In a drilling head, this shaft takes the motor's torque and shares it between two gears, one on each side.

Distances run forward from the rear face of its bearings.

- Bearings: two 6004 ball bearings side by side, from 0 to 24 mm; bore 20 mm. They must also locate the shaft lengthwise.
- Drive: a tang 8 mm wide and 24 mm across comes from behind and ends at −9 mm. The shoulder behind it is at −23 mm. The tang must pull out freely.
- Gears: 52 teeth, module 0.7, 20° pressure angle, from 37.25 to 47.25 mm, with 0.25 mm of end play each way. Their axes lie 27.3 mm to each side.
- Room behind the bearings: 37 mm diameter.
- Duty: 3,450 rpm, 4.1 N·m; one gear may take it all.
- Greased, closed case.
- 300 a year.

The gears' distance fixes the pinion: 2 × 27.3 / 0.7 − 52 = 26 teeth. If one gear takes all the torque, 4.1 N·m / 9.1 mm = 450 N acts on 10 mm of tooth, or about 190 MPa at the root. Hence case-hardened 16MnCr5, with shaft and pinion in one piece.

The rear end is a 26 mm socket, slotted 8.3 mm wide and 13 mm deep for the tang. Its floor has 0.8 mm radii against cracks in the quench. The socket's shoulder holds the bearings from behind and a circlip from the front.

The bearings can't pass the socket, so they go on over the pinion. Its 19.6 mm tip diameter just allows that. Their seat is ground 0.012 mm over 20 mm for a tight fit.

Between circlip and pinion a 14 mm waist lies below the tooth roots, so the hob runs out freely. The pinion is 12 mm wide and covers the 10 mm gears throughout their end play.

CAD program (build123d, mm):

```python
"""Input shaft. z runs forward from the socket's rear end; the rear face of the bearings is at z = 21."""

from math import acos, cos, degrees, radians, sin, tan
from build123d import *

UP = (0, 0, 1)
BOTH = (-1, 1)
PLAY = 0.05
EDGE_BREAK = 0.5
QUENCH_R = 1
WHEEL_RELIEF = (0.4, 1.1)
TANG_W = 8
TANG_L = 14
TANG_ROOT_R = 0.8
MODULE = 0.7
INPUT_TEETH = 26
FACE_W = 10
BACKLASH = 0.05
BEARING = (20, 42, 12)
TANG_PLAY = 0.3
SHAFT_CLIP = (19, 24.2, 1.2)
SOCKET_D = 26
SOCKET_L = 21
INPUT_L = 69
INPUT_SEAT_D = BEARING[0] + 0.012
INPUT_NECK_D = 14
INPUT_FACE_W = FACE_W + 2
INPUT_GROOVE = SOCKET_L + 2 * BEARING[2]
INPUT_NECK = INPUT_GROOVE + 3, INPUT_L - INPUT_FACE_W


def across(x):
    return Plane.YZ.offset(x)


def plan(z):
    return Plane.XY.offset(z)


def polar(r, angle):
    return r * cos(radians(angle)), r * sin(radians(angle))


def centred(width, middle=0):
    return middle - width / 2, middle + width / 2


def oblong(us, vs, r=0):
    return [(us[0], vs[0], r), (us[1], vs[0], r), (us[1], vs[1], r), (us[0], vs[1], r)]


def outline(plane, points):
    """A sketch through corners (u, v) or (u, v, radius)."""
    with BuildSketch(plane) as sketch:
        with BuildLine():
            Polyline(*[p[:2] for p in points], close=True)
        make_face()
        for u, v, r in (p for p in points if len(p) > 2 and p[2]):
            fillet(sketch.vertices().sort_by_distance((u, v, 0))[0], r)
    return sketch.sketch


def teeth(z, count):
    """Involute teeth of 20 degrees, one of them on +x."""
    pitch = MODULE * count / 2
    base, root, tip = pitch * cos(radians(20)), pitch - 1.25 * MODULE, pitch + MODULE
    involute = lambda r: tan(acos(base / r)) - acos(base / r)
    half = lambda r: 90 / count + degrees(involute(pitch) - involute(max(r, base)) - BACKLASH / 2 / pitch)
    with BuildSketch(plan(z)) as sketch:
        with BuildLine():
            for a in (k * 360 / count for k in range(count)):
                for s in BOTH:
                    ThreePointArc(*[polar(r, a + s * half(r)) for r in (max(root, base), pitch, tip)])
                    if root < base:
                        Line(*[polar(r, a + s * half(r)) for r in (root, base)])
                CenterArc((0, 0), tip, a - half(tip), 2 * half(tip))
                CenterArc((0, 0), root, a + half(root), 360 / count - 2 * half(root))
        make_face()
    return sketch.sketch


def turn(profile, mode=Mode.ADD):
    """Revolves corners (radius, z) about z."""
    revolve(outline(Plane.XZ, profile), Axis.Z, mode=mode)


def shaft(start, *steps, bevel=EDGE_BREAK):
    """Steps (diameter, end) along z, with both ends chamfered."""
    starts = [start, *[end for _, end in steps]]
    profile = [(d / 2, z) for (d, end), begin in zip(steps, starts) for z in (begin, end)]
    (r0, z0), (r1, z1) = profile[0], profile[-1]
    turn([(0, z0), (r0 - bevel, z0), (r0, z0 + bevel), *profile[1:-1], (r1, z1 - bevel), (r1 - bevel, z1), (0, z1)])


def groove(d, start, width):
    turn(oblong((d / 2, d), (start, start + width)), Mode.SUBTRACT)


def waist(d, start, end):
    """A run-out for the hob, rounded so that it doesn't crack in the quench."""
    turn(oblong((d / 2, 2 * d), (start, end), QUENCH_R), Mode.SUBTRACT)


def prism(plane, points, length, mode=Mode.ADD):
    extrude(outline(plane, points), length, dir=plane.z_dir, mode=mode)


with BuildPart() as part:
    shaft(0, (SOCKET_D, SOCKET_L), (INPUT_SEAT_D, INPUT_NECK[1]), (INPUT_NECK_D, INPUT_L - 1))  # shaft seat 6004
    waist(INPUT_NECK_D, *INPUT_NECK)
    groove(BEARING[0] - WHEEL_RELIEF[0], SOCKET_L, WHEEL_RELIEF[1])
    groove(SHAFT_CLIP[0], INPUT_GROOVE, SHAFT_CLIP[2] + 2 * PLAY)
    extrude(teeth(INPUT_NECK[1], INPUT_TEETH), INPUT_FACE_W, dir=UP)
    prism(across(-SOCKET_D / 2), oblong(centred(TANG_W + TANG_PLAY), (-1, TANG_L - 1), TANG_ROOT_R), SOCKET_D, Mode.SUBTRACT)

result = part.part
```
